This part turns with a truck's steered wheel and stops it at 95 degrees to each side, by meeting two radial steps in the fixed deck around it. It sits on the flat top of a bearing ring with a 170 mm bore, held by two of the ring's M8 screws, which lie 45 degrees apart on a 192 mm circle, in counterbores 14 mm wide and 9 mm deep; around that ring the bearing's fixed outer ring, of 108 mm inside radius, stands 4 mm higher; the steps reach in to a radius of 92 mm, start 4 mm above the ring's top and end at 22 mm, and between them a way of 111 mm radius is free over 250 degrees. A motor flange of 83 mm radius must pass down through the middle at assembly, the steering drive can push with 400 N m at peak, and 200 are needed a year.

The free way is 250 degrees and the travel is 190, so the lug must fill the other 60. I make it a ring segment with radial ends, which meet the radial steps face to face.

It runs from 86 to 107 mm radius. That clears the motor's flange by 3 mm, the bearing's outer ring by 1 and the free way by 4, and laps the steps by 15. At 15 mm thick it overlaps them by 11 mm in height. The peak of 400 N m at about 100 mm radius is 4 kN, or 24 MPa on that contact, so plain S235 is enough.

The two 9 mm holes take the ring's own screw positions, in M8 x 80 screws in place of M8 x 55: the lug's 15 mm and the counterbore's 9 ask for 79, and 80 is the next stock length. So the ring needs no extra threads. The segment is laser-cut, drilled and zinc-plated.

The part in build123d (millimetres):

```python
"""Steering lug."""

import math
from build123d import *

CUT = Mode.SUBTRACT
CLEAR = {3: 3.4, 4: 4.5, 5: 5.5, 6: 6.6, 8: 9, 10: 11, 12: 13.5, 16: 17.5}


def ring(d, count, first=0):
    return [(d / 2 * math.cos(a), d / 2 * math.sin(a)) for a in (math.radians(first + k * 360 / count) for k in range(count))]


INNER_BOLTS = ring(192, 8, 22.5)
STEER_LUG_HALF = 30
STEER_LUG_R = (86, 107)
STEER_LUG_T = 15
LUG_BOLTS = INNER_BOLTS[5:7]


def slab(sketch, t, plane=Plane.XY, mode=Mode.ADD):
    extrude(plane * sketch, t, dir=plane.z_dir, mode=mode)


def rods(d, points, length, plane=Plane.XY, mode=Mode.ADD):
    """Round bosses that stand on the plane; a negative length goes under it."""
    with Locations(*[plane.location * Pos(u, v, length / 2) for u, v in points]):
        Cylinder(d / 2, abs(length), mode=mode)


def holes(d, points, depth, plane=Plane.XY):
    rods(d, points, depth, plane, CUT)


def sector(r, start, end):
    """A slice of a disc, between two angles."""
    with BuildSketch() as sketch:
        with BuildLine():
            arc = CenterArc((0, 0), r, start, end - start)
            Polyline(arc @ 1, (0, 0), arc @ 0)
        make_face()
    return sketch.sketch


with BuildPart() as lug:
    slab(sector(STEER_LUG_R[1], -90 - STEER_LUG_HALF, -90 + STEER_LUG_HALF), STEER_LUG_T)
    holes(2 * STEER_LUG_R[0], [(0, 0)], STEER_LUG_T)
    holes(CLEAR[8], LUG_BOLTS, STEER_LUG_T)

result = lug.part
```
